- Holds a carton clamp's jaw plate square under the plate that carries it.
- Datum: the jaw's back face and the carrier's underside.
- Jaw: 1,200 mm long, 8 mm thick, reaching 395 mm down. 23 M6 screws, 50 mm apart from the middle outward, 10 mm below the carrier.
- Carrier: eight M10 screws from above, 12 mm behind the jaw's back, at ±30, ±170, ±230 and ±330 mm from the middle.
- Free room behind the jaw: 38 mm, up to screw heads under the carrier; from 75 mm below the carrier downward only 20 mm, up to the suction arms' actuators.
- Load: 3,360 N, pushing the jaw back toward the bar, at worst at the jaw's lower edge. It comes with every carton row.
- It travels with the gripper, so weight counts.
- Two per robot: 1,200 a year.

The push tries to tip the jaw back, with 3,360 × 0.395 = 1,330 N m. The bar needs height behind the jaw and a heel behind the screws. That gives a wedge, 36 mm wide at the top, 6 mm at the bottom and 80 mm high. From screw to heel is 24 mm, so the eight M10 screws pull about 7 kN each.

A closed hollow section cannot rack, and 3 mm walls keep it light. Only the strip under the top is solid, 22 mm wide and 16 mm deep, because all the threads go there. The M10 and M6 threads cross in that strip, but the given spacings keep their centres 20 mm apart.

At 1,200 a year an extrusion die makes sense: the section comes finished in 6061-T6 and is only sawn, drilled and tapped.

The part in build123d (millimetres):

```python
"""Jaw bar."""

import math
from collections import namedtuple
from build123d import *

DRAFT = 1.5
STOCK = 3
LEAD = 1
PITCH = {3: 0.5, 4: 0.7, 5: 0.8, 6: 1, 8: 1.25, 10: 1.5, 12: 1.75, 16: 2, 20: 2.5, 24: 3}
JAW_L = 1200
JAW_BAR, BAR_EDGE, BAR_WALL, BAR_ROOF = (36, 80), 6, 3, (22, 16)  # a hollow wedge, which cannot rack; its screws go into a solid strip under its top
BAR_SCREW_X, BAR_SCREW_Y = 12, (-330, -230, -170, -30, 30, 170, 230, 330)
JAW_SCREWS, JAW_SCREW_PITCH, JAW_SCREW_DROP = 23, 50, 10


def grid(xs, ys):
    return [(x, y) for x in xs for y in ys]


def face_x(x, side, y=0, z=0):
    return Plane((x, y, z), (0, 1, 0), (side, 0, 0))


def face_z(z, side=1, x=0, y=0):
    return Plane((x, y, z), (1, 0, 0), (0, 0, side))


def belt(wheels, inset=0.0):
    """The outline of a belt laid anticlockwise round wheels (x, y, radius); a negative radius is a hollow."""
    wheels = [(Vector(x, y), r - inset) for x, y, r in wheels]
    ways = [math.atan2((b - a).Y, (b - a).X) - math.acos((ra - rb) / (b - a).length) for (a, ra), (b, rb) in zip(wheels, wheels[1:] + wheels[:1])]
    edges = []
    for k, wheel in enumerate(wheels):
        def on(angle, wheel=wheel):
            return wheel[0] + Vector(math.cos(angle), math.sin(angle)) * wheel[1]
        wrap = (ways[k] - ways[k - 1]) % math.tau - (math.tau if wheel[1] < 0 else 0)
        edges += [Edge.make_three_point_arc(on(ways[k - 1]), on(ways[k - 1] + wrap / 2), on(ways[k])), Edge.make_line(on(ways[k]), on(ways[k], wheels[(k + 1) % len(wheels)]))]
    return Wire(edges)


def corners(points):
    """The wheels that round the corners (x, y, radius) of an anticlockwise polygon."""
    wheels = []
    for before, (x, y, r), after in zip(points[-1:] + points, points, points[1:] + points[:1]):
        a, b = (Vector(p[0] - x, p[1] - y).normalized() for p in (before, after))
        centre = Vector(x, y) + (a + b).normalized() * (r / math.sin(math.radians(a.get_angle(b)) / 2))
        wheels.append((centre.X, centre.Y, r if b.cross(a).Z > 0 else -r))
    return wheels


def oblong(x0, x1, y0, y1, r):
    return corners([(x0, y0, r), (x1, y0, r), (x1, y1, r), (x0, y1, r)])


def slab(wheels, low, high, parting=None, edges=(0, 0), along="y", draft=DRAFT):
    """An outline drawn out along y (outline in x, z) or z, drafted away from the parting, with rounded end edges."""
    def level(h):
        inset = 0 if parting is None else abs(h - parting) * math.tan(math.radians(draft))
        wire = belt(wheels, inset) if len(wheels) > 1 else Wire.make_circle(wheels[0][2] - inset, Plane(wheels[0][:2]))
        return (Plane.XZ.offset(-h) if along == "y" else Plane.XY.offset(h)) * wire
    axis = Axis.Y if along == "y" else Axis.Z
    if parting is None:
        body = Solid.extrude(Face(level(low)), axis.direction * (high - low))
    else:
        body = Solid.make_loft([level(h) for h in sorted({low, min(max(parting, low), high), high})], ruled=True)
    for end, radius in zip((0, -1), edges):
        if radius:
            body = body.fillet(radius, body.faces().sort_by(axis)[end].edges())
    return body


def spun(profile, plane=Plane.XY):
    """A solid of revolution about the plane's normal, from points (radius, height) or (radius, height, fillet)."""
    face = Face(Wire.make_polygon([(p[0], 0, p[1]) for p in profile]))
    for r, h, radius in (p for p in profile if len(p) == 3):
        face = face.fillet_2d(radius, [face.vertices().sort_by_distance((r, 0, h))[0]])
    return plane * Solid.revolve(face, 360, Axis.Z)


Facing = namedtuple("Facing", "plane d hole stock", defaults=(0, STOCK + 1))  # a flat ring, from a cored hole out to d
Bore = namedtuple("Bore", "plane d depth rough lead", defaults=(0, LEAD))  # rough: the hole that is there before
Groove = namedtuple("Groove", "plane d width bore")
Pocket = namedtuple("Pocket", "plane x y radius depth")  # a rectangle between two x and two y, with round corners
Flank = namedtuple("Flank", "plane length depth stock", defaults=(STOCK + 1,))  # a flat that the side of the mill cuts: along the plane's x, with the stock on its +y
Holes = namedtuple("Holes", "plane points d depth kind head", defaults=("clear", None))  # clear, ream, tap, tap through or fine tap through; head: counterbore d, height above the plane


def ream_stock(d):
    return 0.2 if d <= 13 else 0.5


def drilled_depth(holes):
    """How deep the drill's full diameter goes."""
    return holes.depth + (3 * PITCH[holes.d] if "tap" in holes.kind else 2 if holes.kind == "ream" else 0)


def cuts(features):
    """The solids that machined features take away."""
    solids = []
    for f in features:
        r = getattr(f, "d", 0) / 2
        if isinstance(f, Pocket):
            solids.append(f.plane * slab(oblong(*f.x, *f.y, f.radius), -f.depth, 0, along="z"))
        elif isinstance(f, Flank):
            solids.append(f.plane * Pos(-f.length / 2, 0, -f.depth) * Solid.make_box(f.length, f.stock, f.depth))
        elif isinstance(f, Facing):
            solids.append(Solid.make_cylinder(r, f.stock, f.plane))
        elif isinstance(f, Bore):
            mouth = [(r, -f.lead), (r + f.lead, 0)] if f.lead else [(r, 0)]
            solids.append(spun([(0, 0), (0, -f.depth), (r, -f.depth), *mouth], f.plane))
        elif isinstance(f, Groove):
            solids.append(Solid.make_cylinder(r, f.width, f.plane))
        else:
            core, deep = r - (PITCH[f.d] if f.kind == "tap" else ream_stock(f.d)) / 2, drilled_depth(f)
            bottom = [(core, -f.depth) if f.kind == "tap" else (r, -deep), (core, -deep), (0, -deep - 0.6 * core)] if f.kind in ("tap", "ream") else [(0, -f.depth)]
            top = [(0, f.head[1]), (f.head[0] / 2, f.head[1]), (f.head[0] / 2, 0)] if f.head else [(0, 0)]
            hole = spun([*top, (r, 0), (r, -f.depth), *bottom])
            solids += [f.plane * Pos(*p) * hole for p in f.points]
    return solids


JAW_SCREW_Y = [JAW_SCREW_PITCH * (k - (JAW_SCREWS - 1) / 2) for k in range(JAW_SCREWS)]
BAR_TAPS = Holes(face_z(0), grid([BAR_SCREW_X], BAR_SCREW_Y), 10, BAR_ROOF[1], "tap through")
JAW_TAPS = Holes(face_x(0, -1, 0, -JAW_SCREW_DROP), grid(JAW_SCREW_Y, [0]), 6, 14, "tap")


def bar_section():
    """The jaw lies against x = 0 and the top is y = 0; the heel behind the screws takes the clamp's moment."""
    (width, height), (strip, roof) = JAW_BAR, BAR_ROOF
    slope = (width - BAR_EDGE) / (height - BAR_EDGE)
    back = width - BAR_WALL * math.hypot(1, slope)
    outline = [(0, 0, 1), (0, -height, 1), (BAR_EDGE, -height, 1), (width, -BAR_EDGE, 1), (width, 0, 1)]
    room = [(BAR_WALL, -roof, 3), (BAR_WALL, -BAR_EDGE - (back - BAR_WALL) / slope, 2), (back, -BAR_EDGE, 3), (strip, -BAR_EDGE, 3), (strip, -roof, 3)]
    return Face(belt(corners(outline)), [belt(corners(room))])


def on(frame, plane):
    return frame * plane.location


with BuildPart() as bar:
    extrude(Plane.XZ * bar_section(), JAW_L / 2, both=True)
    add(cuts([BAR_TAPS, JAW_TAPS]), mode=Mode.SUBTRACT)

result = bar.part
```
